The first gear of a cat toy's drive sits on a small motor's plain 2 mm shaft, which turns at 4300 rpm and stalls at 3 mN m. It drives a PA6 wheel with 36 teeth, module 0.6, 20° pressure angle and a profile shift of −0.3, whose axis is 14.4 mm away and which must turn three times slower. Measured from the motor's face along the shaft, the gearbox cover ends at 1.5 mm, the wheel's teeth lie from 5.9 to 8.7 mm, the shaft ends at 8 mm and the gearbox floor is at 9.4 mm. The train is greased, and 60,000 are needed a year.

Three to one from 36 teeth means 12 teeth. At 20° so few would be undercut, so I shift the profile by +0.3, which the wheel's −0.3 balances at 14.4 mm. The tips come to 8.7 mm across.

Acetal runs well against PA6 and moulds cleanly at this size. At stall the tooth force is 3 / 3.6 = 0.8 N, so metal isn't needed.

The pinion is 5 mm long, although the wheel's teeth are only 2.8 mm wide. The shaft ends before the wheel does, and the extra length runs back towards the motor to give about 4 mm of grip.

A plain shaft leaves only the press fit to carry the torque. The bore is 1.94 mm, held to ±0.035 mm, so it is always 0.025 to 0.095 mm tight. About 2 mm of plastic remains between bore and tooth root to hold that squeeze. Both ends of the bore are chamfered 0.3 mm, so it can go on either way.

CAD program (CadQuery, mm):

```python
"""Motor pinion. Its end next to the gearbox floor is z = 0, 8.9 mm from the motor's face; +z runs back towards the motor."""

import math
import cadquery as cq

MODULE, SHIFT, BACKLASH, PRESSURE = 0.6, 0.3, 0.12, 20
PINION = 12
PINION_L, PINION_BORE = 5, 1.94


def tan(degrees):
    return math.tan(math.radians(degrees))


def polar(length, degrees):
    return length * math.cos(math.radians(degrees)), length * math.sin(math.radians(degrees))


def gear(teeth):
    """Involute teeth, with a gap towards +y."""
    addendum, first = 0.95, 90 + 180 / teeth
    pitch = MODULE * teeth / 2
    base = pitch * math.cos(math.radians(PRESSURE))
    tip, root = pitch + MODULE * (addendum + SHIFT), pitch - MODULE * (1.4 - SHIFT)
    involute = lambda r: math.tan(a := math.acos(min(base / r, 1))) - a
    thick = MODULE * (math.pi / 2 + 2 * SHIFT * tan(PRESSURE)) - BACKLASH * 0.3
    half = lambda r: math.degrees(thick / (2 * pitch) + involute(pitch) - involute(r))
    radii = (root, (max(root, base) + tip) / 2, tip)
    outline = cq.Workplane("XY").moveTo(*polar(root, first - half(root)))
    for n in range(teeth):
        angle = first + n * 360 / teeth
        rising, falling = ([polar(r, angle + side * half(r)) for r in radii] for side in (-1, 1))
        outline = (
            outline.threePointArc(rising[1], rising[2])
            .lineTo(*falling[2])
            .threePointArc(falling[1], falling[0])
            .lineTo(*polar(root, angle + 360 / teeth - half(root)))
        )
    return outline.close()


pinion = gear(PINION).extrude(PINION_L)
pinion = pinion.faces(">Z").workplane(origin=(0, 0, 0)).hole(PINION_BORE)

# Chamfers the mouths of the bore
mouths = cq.selectors.BoxSelector((-1, -1, -1), (1, 1, PINION_L + 1))
pinion = pinion.faces("|Z").edges(mouths).chamfer(0.3)

result = pinion
```
